- Moving core of an air valve: carries a rubber sealing face on its upper end and lets exhaust air down through its middle. Depths count from the inlet seat, with the valve shut.
- The rubber, 2.5 mm thick over this part, is moulded on. A 23.1 mm inlet seat and a 20 mm exhaust seat press on it from above.
- Outside diameter below the rubber: 20 mm, for an O-ring at 20.5 to 23.8 mm, an acetal bush (20.3 mm bore) at 10.3 to 20.5 mm and a nylon guide (20.2 mm bore) at 23.8 to 33 mm.
- Spokes cross the guide at 33 mm. The sleeve moves 3.2 mm down.
- Enters bush, O-ring and guide from above.
- At least 177 mm² inside, the area of a 15 mm bore; 13 bar outside.
- Damp air, -40 to +80 °C, little grease; 100,000 a year.

It has to slide for years on plastic and rubber, so it is turned from 6061-T6 bar and hard anodised, 30 µm: a smooth, hard face that doesn't rust.

The bore is 16.5 mm, 214 mm². That leaves a 1.75 mm wall, which carries 1.3 x 10 / 1.75 = 7 MPa under outside pressure.

The head is 25.6 mm across and 2 mm thick. It reaches 1.25 mm beyond the inlet seat, so both seats press on rubber that has metal behind it. Its edges are chamfered 0.3 mm.

The sleeve is 26 mm long and starts 2.5 mm under the seat, so it ends at 28.5 mm: inside the guide when shut, and 1.3 mm short of the spokes when fully open. The last 1.4 mm tapers at 20° to about 19 mm, so that the end enters the O-ring without cutting it.

CAD program (FreeCAD, mm):

```python
"""Valve sleeve. The top of its head lies on z = 0"""

import math
import FreeCAD as App
import Part
from FreeCAD import Vector

LEAD_ANGLE = 20
SLEEVE_R, SLEEVE_BORE_R, SLEEVE_L, SLEEVE_LEAD, HEAD_R, HEAD_T, HEAD_EDGE = 10, 8.25, 26, 1.4, 12.8, 2, 0.3


def lean(length, angle):
    return length * math.tan(math.radians(angle))


profile = [
    (SLEEVE_BORE_R, 0),
    (HEAD_R - HEAD_EDGE, 0),
    (HEAD_R, -HEAD_EDGE),
    (HEAD_R, -HEAD_T + HEAD_EDGE),
    (HEAD_R - HEAD_EDGE, -HEAD_T),
    (SLEEVE_R, -HEAD_T),
    (SLEEVE_R, -SLEEVE_L + SLEEVE_LEAD),
    (SLEEVE_R - lean(SLEEVE_LEAD, LEAD_ANGLE), -SLEEVE_L),
    (SLEEVE_BORE_R, -SLEEVE_L),
]
wire = Part.makePolygon([Vector(r, 0, z) for r, z in profile + profile[:1]])
result = Part.Face(wire).revolve(Vector(0, 0, 0), Vector(0, 0, 1), 360)
Part.show(result)
```
